On a hand-worn toy, a bar held in the fist has to stay tied to a wrist buckle while the wrist nods. This piece is the tie. Two more of them lie flat under the toy's handle.

What it must do:

- Grip two parallel cross axles, 24 mm apart, each 4.7 mm across with 1.8 mm arms and 7.8 mm deep in the piece. Either axle may be turned to suit.
- Carry a 10 N pull between them.
- Let one axle tip 20° towards or away from the other, and sway sideways too.
- Offer further axle places on the same line, every 8 mm.
- Stay within a layer height of 8 mm.
- Come off by hand.

Needed: 60,000 a year.

Two axles 24 mm apart with places every 8 mm make four beads in a straight row, moulded in TPU. The beads are 7.4 mm across, and the whole strip is 31.4 mm long and 7.8 mm thick. Cross holes 0.1 mm under the axle's size hold it by friction, and it pulls off by hand.

The three necks are about 2.2 mm wide, so the strip sways easily. Tipping an axle has to bend them across their full 7.8 mm, which is (7.8 / 2.2)² or some 13 times as stiff. I accept that because a wrist is strong and the axles must stand upright in the layer, but the effort needs a trial at the full 20°. The 10 N pull alone puts 0.6 MPa on a neck of 2.2 × 7.8 mm.

Two plates and four cross cores mould it, with 0.6° of draft on the outside. The cross holes are straight, so that they grip over their full depth, and soft TPU can be pushed off cores only 7.8 mm long.

The part in CadQuery (millimetres):

```python
"""Short strip."""

import math
import cadquery as cq

pitch = 8
thick = 7.8                         # of a strip or beam
width = 7.4                         # of a beam, and across a bead
hole_d = 4.9
play = 0.2                          # of every running fit; it comes off the shaft
axle_d = hole_d - play
axle_arm = 1.8
grip = 0.1                          # a strip's cross hole is so much under the axle on its arms
cross_root_r = 0.6
draft = 0.6
edge_r = 0.3
notch_r = 0.7                       # between two beads; it leaves a neck of 2.3
short_pitches = 3

short_beads = [(k * pitch, 0) for k in range(short_pitches + 1)]


def cross_section(across, arm, root_r):
    return (
        cq.Workplane("XY")
        .rect(2 * across, arm)
        .extrude(thick)
        .union(cq.Workplane("XY").rect(arm, 2 * across).extrude(thick))
        .edges(cq.selectors.BoxSelector((-arm, -arm, 0), (arm, arm, thick)))
        .fillet(root_r)
        .intersect(cq.Workplane("XY").circle(across / 2).extrude(thick))
    )


cross_hole = cross_section(axle_d - grip, axle_arm - grip, cross_root_r)


def bead_outline(beads, z):
    """Round beads, with a round notch on each side of every neck. The draft narrows them with the height z."""
    reach = width / 2 + notch_r
    radius = width / 2 - z * math.tan(math.radians(draft))
    spread = math.acos(pitch / 2 / reach)
    dx, dy = radius * math.cos(spread), radius * math.sin(spread)
    neck = reach * math.sin(spread) - (reach - radius)
    end = beads[-1][0]

    outline = cq.Workplane("XY", origin=(0, 0, z)).moveTo(dx, -dy)
    # along the front to the last bead, then back along the rear
    for start, way in ((0, 1), (end, -1)):
        for x, _ in beads[1:]:
            outline = outline.threePointArc(
                (start + way * (x - pitch / 2), -way * neck), (start + way * (x - dx), -way * dy)
            )
            if x < end:
                outline = outline.threePointArc(
                    (start + way * x, -way * radius), (start + way * (x + dx), -way * dy)
                )
            else:
                outline = outline.threePointArc(
                    (start + way * (x + radius), 0), (start + way * (x - dx), way * dy)
                )
    return outline.close().val()


beads = short_beads

outlines = [bead_outline(beads, z) for z in (0, thick)]
part = (
    cq.Workplane(obj=cq.Solid.makeLoft(outlines, True))
    .faces("<Z or >Z")
    .edges()
    .fillet(edge_r)
)
for x, y in beads:
    part = part.cut(cross_hole.translate((x, y, 0)), clean=False)

result = part
```
